A small servo motor drives a robot's wrist by a toothed belt, and the belt has to be tightened at assembly and again in service. Design the piece between motor and forearm. Datum: motor axis.

- Forearm seat: a flat field from x −50 to +50 and from −30 to +32 across, with four M4 threads at ±37, ±15 and a 58 mm hole in the middle.
- Motor: 40 mm square body, which hangs through that hole. Its flange comes against the piece from the forearm's side: 30 mm pilot, two M4 screws on a 46 mm circle at 45°, reaching 5 mm past the flange.
- The belt leaves at 11° to x, and needs about ±2 mm of adjustment.
- Belt load on the shaft up to 120 N; motor mass 0.7 kg.
- Dry, closed in; 400 a year.

Moving the whole motor saves an idler pulley, so the piece is a sliding plate. It is 5 mm S235, laser cut to 92 × 46 mm and zinc plated, which leaves 4 mm at the near end of the seat for 2 mm of travel.

Four slots, 5 mm wide and 4 mm between centres, let it slide ±2 mm along x. The belt pulls at 11°, so its centre distance changes by 2 × cos 11°, still 1.96 mm. The motor's rounded corners reach 26.6 mm from its axis and stay inside the 58 mm hole at both ends.

The threads for the motor's screws are tapped into the plate, which saves two nuts. Steel gives their 5 mm of thread enough hold. The pilot hole is 30.4 mm: the belt does not care about a few tenths, so no fit is machined. Four M4 screws at 3 kN and a friction of 0.15 hold 1800 N against 120. Their 7 mm heads alone would overlap a 5 mm slot by only 1 mm a side, about 7 mm² each: some 450 MPa, where S235 yields at 235, so they would dig in and lose their preload. Each head therefore sits on a plain M4 washer, 9 mm across and 0.8 mm thick, which bears on 21 mm² at about 140 MPa. Screws 12 mm long still reach 6.2 mm into the forearm's threads.

The model, in FreeCAD:

```python
"""J5 motor plate."""

import math
import FreeCAD as App
import Part
from FreeCAD import Vector


def polar(r, angle, centre=(0, 0)):
    return centre[0] + r * math.cos(math.radians(angle)), centre[1] + r * math.sin(math.radians(angle))


def circle_of(count, pcd, start=0, centre=(0, 0)):
    return [polar(pcd / 2, start + 360 * k / count, centre) for k in range(count)]


def grid(us, vs):
    return [(u, v) for u in us for v in vs]


def slot(u, v, separation, width, height):
    """A slot along x, centred on (u, v), standing on z = 0."""
    a, r = separation / 2, width / 2
    edges = [
        Part.LineSegment(Vector(u - a, v - r, 0), Vector(u + a, v - r, 0)).toShape(),
        Part.Arc(Vector(u + a, v - r, 0), Vector(u + a + r, v, 0), Vector(u + a, v + r, 0)).toShape(),
        Part.LineSegment(Vector(u + a, v + r, 0), Vector(u - a, v + r, 0)).toShape(),
        Part.Arc(Vector(u - a, v + r, 0), Vector(u - a - r, v, 0), Vector(u - a, v - r, 0)).toShape(),
    ]
    return Part.Face(Part.Wire(edges)).extrude(Vector(0, 0, height))


MOTOR_PILOT = 30
MOTOR_PCD = 46
J5_PLATE_SPOTS = grid((-37, 37), (-15, 15))
J5_PLATE_T = 5
J5_PLATE_TAPS = circle_of(2, MOTOR_PCD, 45)  # M4

plate = Part.makeBox(92, 46, J5_PLATE_T, Vector(-46, -23, 0))
plate = plate.makeFillet(8, [e for e in plate.Edges if e.BoundBox.ZLength > J5_PLATE_T / 2])

# its slots let the belt be tightened; a plain M4 washer goes under each clamping screw's head
cuts = [Part.makeCylinder(MOTOR_PILOT / 2 + 0.2, J5_PLATE_T)]
cuts += [slot(u, v, 4, 5, J5_PLATE_T) for u, v in J5_PLATE_SPOTS]
cuts += [Part.makeCylinder(4 / 2, J5_PLATE_T, Vector(u, v, 0)) for u, v in J5_PLATE_TAPS]

result = plate.cut(Part.makeCompound(cuts))
Part.show(result)
```
